- Carries two small radars under a cross rail of a drone's landing frame.
- Datum: the rail's underside at mid-span, x along the rail. The rail is a 25 mm aluminium tube and may be welded to.
- Forward radar: 110 mm wide, 135 high, 300 g, centred at x = -364.
- Ground radar: 64 mm wide, 70 high, 180 g, centred at x = -212.
- Both hang with their tops 29.5 mm below the datum and their backs flat against this part. Each takes two M4 screws from behind, 22 mm to either side of its centre and 14 mm below its top.
- A leg's near side is at x = -461.
- Rough landings double the weight. Rain, stones. 50 a year.

Half a kilogram, even doubled, is about 10 N, so stiffness in handling matters more than strength. One flat plate welded by its top edge along the rail holds both units in line with each other. I laser-cut it from 3 mm 6061-T6, which welds to the rail without a bend or a bracket.

It runs from x = -425 to -180. That backs the full width of both radars and stops 36 mm short of the leg, so a torch still gets in there.

The screw holes lie 43.5 mm below the rail. The plate is 64 mm deep, which leaves 18 mm of metal under them and gives the radars' backs something to sit against. It ends well above their lower edges, so the ground radar's view down is free. Holes are 4.5 mm for M4, and the lower corners are rounded to 8 mm because people reach past them.

CAD program (CadQuery, mm):

```python
"""Radar plate."""

import cadquery as cq

CLEAR = {3: 3.4, 4: 4.5, 5: 5.5, 6: 6.6, 8: 9}
RAIL_D = 25
RAIL_Z = {"Low rail": 54, "Middle rail": 320, "Top rail": 590}
RADAR_PLATE = (-425, -180, 64, 3)  # from, to, height, thickness
RADARS = {"Obstacle radar": (-364, 110, 135, 40), "Terrain radar": (-212, 64, 70, 68)}  # place, width, height, depth
RADAR_SCREW = (22, 14)  # to each side, below the unit's top
RADAR_TOP = 278

RADAR_PLATE_TOP = RAIL_Z["Middle rail"] - RAIL_D / 2
RADAR_HOLES = [(x + s * RADAR_SCREW[0], RADAR_TOP - RADAR_SCREW[1]) for x, *_ in RADARS.values() for s in (1, -1)]

start, end, height, thickness = RADAR_PLATE
plate = (
    cq.Workplane("XY")
    .box(end - start, height, thickness, centered=(False, False, True))
    .translate((start, -height, 0))
    .edges("|Z and <Y")
    .fillet(8)
    .faces(">Z")
    .workplane(origin=(0, 0, 0))
    .pushPoints([(x, z - RADAR_PLATE_TOP) for x, z in RADAR_HOLES])
    .hole(CLEAR[4])
)

result = plate
```
